A vertical ball screw lifts a laser cutting head. Its bearings need housings at both ends, and I want one design for both: 600 a year.

Datum: the screw's axis. The housing sits in a milled channel 60 mm wide whose floor is 25 mm behind the axis. Two M5 threads in that floor lie 23 mm either side of it. A moving slide passes 25 mm in front.

The upper housing holds two angular-contact bearings, 12 × 28 × 8 mm, stacked and without play along the axis. The lower one holds a single bearing of the same size, which must be free to shift as the screw warms. A cap closes each from above with four M4 screws on a 38 mm circle.

Normal thrust is 180 N. The motor can push 2.2 kN if the slide stalls. The screw must line up without adjustment.

Alignment comes from the channel. The housing is 59.96 mm wide, so it drops in with 0.04 mm of play and its bore lands on the axis. It is milled from 6061.

The seat is 28 mm in diameter and 15.7 mm deep. Two bearings measure 16 mm, so they stand 0.3 mm proud and the cap clamps them. At the lower end the single 8 mm bearing has room to shift in the same bore.

Below the seat a 24 mm hole leaves a shoulder 2 mm wide. At 2.2 kN it carries 2200 / 163 = 13 MPa.

The block is 24 mm high and reaches 20 mm ahead of the axis, 5 mm short of the slide. Two M5 screws pass through from the front with their heads sunk 6 mm. They hold a stall by friction alone, which takes about 7 kN of clamping each, so they need high-strength screws and a torque check.

CAD program (CadQuery, mm):

```python
"""Bearing housing."""

import cadquery as cq

LEAD_IN = 0.5
PITCH = {3: 0.5, 4: 0.7, 5: 0.8, 6: 1, 8: 1.25, 10: 1.5, 12: 1.75, 24: 3}
CLEAR = {3: 3.4, 4: 4.5, 5: 5.5, 6: 6.6, 8: 9, 10: 11, 12: 13.5}
COUNTERBORE = {4: 8, 5: 10, 6: 11, 8: 14}


def square(circle):
    """Four holes on the diagonals of a bolt circle."""
    side = circle / 2 ** 0.5
    return (side, side, 2, 2)


def tapped(body, size, deep):
    """Blind threads, drilled three pitches deeper. A thread right through is a hole of its own size."""
    return body.cboreHole(round(size - PITCH[size], 1), size, deep, deep + 3 * PITCH[size])


CHANNEL_HALF = 30
CHANNEL_Y = -148
SCREW_Y = -173
HOUSING = (2 * CHANNEL_HALF - 0.04, 20, 24)
HOUSING_HOLES = 23
BEARING = (12, 28, 8)
NIP = 0.3
CAP_CIRCLE = 38

wide, nose, high = HOUSING
p = (
    cq.Workplane("XY", origin=(0, -nose, 0))
    .box(wide, nose + CHANNEL_Y - SCREW_Y, high, centered=(True, False, False))
    .faces(">Z")
    .workplane(origin=(0, 0, high))
    .pushPoints([(0, 0)])
    .cboreHole(BEARING[1] - 4, BEARING[1], 2 * BEARING[2] - NIP)  # H7 seat
    .faces(">Z")
    .edges("%CIRCLE")
    .chamfer(LEAD_IN)
)
p = tapped(p.faces(">Z").workplane(origin=(0, 0, high)).rarray(*square(CAP_CIRCLE)), 4, 10)
p = (
    p.faces("<Y")
    .workplane(origin=(0, -nose, high / 2))
    .pushPoints([(-HOUSING_HOLES, 0), (HOUSING_HOLES, 0)])
    .cboreHole(CLEAR[5], COUNTERBORE[5], 6)
)

result = p
```
